- Closes the top of a machine's column and carries a signal lamp there.
- Column: upright stainless tube, 50 mm outside, 3 mm wall, sawn end. Datum is its axis and top end.
- Lamp: 310 g and 183 mm tall, on a round 72 mm base with two M4 threads 17 mm either side of the axis, 10 mm deep. A 4 mm lead comes down on the axis.
- The lamp must come off with hand tools and be turnable to face the hall.
- Loads: the lamp's weight and an occasional knock.
- Indoors, wiped with a damp cloth.
- Yearly need: 60.

A round part on a round tube is best turned from bar, and aluminium is light and strong enough for a 310 g lamp. The cap is 70 mm across, nearly the lamp's base, and 30 mm high, with a 4 mm chamfer underneath.

It slips 22 mm over the tube. The bore is 50.5 mm because tube as sold isn't exactly round. The tube's end meets the bottom of the bore, which sets the height. One M6 set screw in the 9.75 mm wall clamps it, so the lamp can be turned to any direction first.

The top is 8 mm thick, with a 16 mm hole for the lead. Two M4 screws go up into the lamp from inside. Their 7 mm heads reach 20.5 mm from the axis and the tube's inside is at 22, so they sit within the tube and nothing shows outside.

The model, in CadQuery:

```python
"""Column cap, upright about the column's axis. Its lower rim is z = 0; the tube's top end comes to z = 22."""

import cadquery as cq

COLUMN_D = 50
COLUMN_FIT = COLUMN_D + 0.5  # passes over tube as it is sold
CAP_D, CAP_H, CAP_BORE, CAP_SCREW_R = 70, 30, 22, 17
CLEARANCE = {3: 3.4, 4: 4.5, 5: 5.5, 6: 6.6, 8: 9, 16: 17}

r, bore = CAP_D / 2, COLUMN_FIT / 2
cap = (
    cq.Workplane("XZ")
    .polyline([(bore + 0.5, 0), (r - 4, 0), (r, 4), (r, CAP_H - 0.5), (r - 0.5, CAP_H), (8, CAP_H), (8, CAP_BORE), (bore, CAP_BORE), (bore, 0.5)])
    .close()
    .revolve(360, (0, 0, 0), (0, 1, 0))
    .faces(">Z")
    .workplane(origin=(0, 0, CAP_H))
    .pushPoints([(s * CAP_SCREW_R, 0) for s in (-1, 1)])
    .hole(CLEARANCE[4], CAP_H - CAP_BORE)
)
cap = cap.cut(cq.Workplane("YZ", origin=(r, 0, CAP_BORE / 2)).circle(6 / 2).extrude(-12))

result = cap
```
